An aluminium tube serves as a vacuum duct in its lower part only. It has to be shut above the port where air enters.

- The tube's bore is 43 mm. On one side a cable channel stands into the bore: a rounded rib 11.4 mm wide, whose nose is 11.7 mm from the tube's axis.
- Datum: the top of a 4 mm pin that crosses the bore. The pin runs 5 mm off the tube's axis, on the side away from the rib, and square to the line from axis to rib. The air port's upper edge lies 6.5 mm below it. A water pipe crosses the bore 17 mm above it.
- The part goes in from the tube's upper end, 276 mm above, before the water pipe is fitted.
- Suction below is up to 15 kPa. A leak costs cleaning power.
- Damp air, traces of detergent.
- It stays in for the life of the machine. 12,000 a year.

Rubber follows the odd bore and its rib better than a hard disc would, and EPDM stands detergent. I press it in a simple two-part mould.

The plug is 42.9 mm across, just under the bore. Moulded rubber of this size varies by some 0.4 mm either way: the largest plugs are squeezed by 0.3 mm and slide down the 276 mm on wet sealant, and the smallest leave a gap of 0.25 mm all round, which the bed of sealant fills. Its side has a notch shaped to the cable rib, 0.05 mm clear.

Suction pulls it down onto the pin: 15 kPa on about 1,350 mm² is 20 N. The pin can't take this alone. The pull acts 3.8 mm to the rib's side of it, which tips the plug with 76 N mm, and soft rubber sags on both sides of a single pin. So the sealant has to hold as well as seal. Even the whole 20 N on the plug's side of about 1,180 mm² is only 0.02 MPa, but many sealants hardly stick to EPDM: take one that bonds to it and to aluminium, with a primer if it needs one, and let it cure before suction is applied.

It is 8 mm thick, which keeps it square in the bore and well below the water pipe at 17 mm. A recess 24 mm across and 5 mm deep in the top saves rubber and leaves a 3 mm floor. The recess sits 4 mm off centre, away from the rib, so that 3.7 mm of wall remains beside the notch.

CAD program (CadQuery, mm):

```python
"""Duct plug."""

import math
import cadquery as cq

DRAFT = 5.0
TUBE_D = 48
TUBE_WALL = 2.5
CHANNEL_X = 17.3
CHANNEL_D = 8
HEIGHT = 8
CLEARANCE = 0.05


def make_duct_plug():
    """Pushed down onto a cross pin and set in sealant, it shuts the air duct above its port."""
    x0 = CHANNEL_X - CHANNEL_D / 2 - 1.6 - CLEARANCE
    width = CHANNEL_D + 2 * (1.7 + CLEARANCE)
    channel_rib = (
        cq.Workplane("XY")
        .box(TUBE_D - x0, width, HEIGHT, centered=(False, True, False))
        .translate((x0, 0, 0))
        .edges("|Z and <X")
        .fillet(CHANNEL_D / 2 + 1.6 + CLEARANCE)
    )
    depth = 5
    pocket = cq.Solid.makeCone(
        12,
        12 - depth * math.tan(math.radians(DRAFT)),
        depth,
        pnt=cq.Vector(-4, 0, HEIGHT),
        dir=cq.Vector(0, 0, -1),
    )
    return (
        cq.Workplane("XY")
        .circle((TUBE_D - 2 * TUBE_WALL - 0.1) / 2)
        .extrude(HEIGHT)
        .cut(channel_rib)
        .cut(cq.Workplane(obj=pocket))
    )


result = make_duct_plug()
```
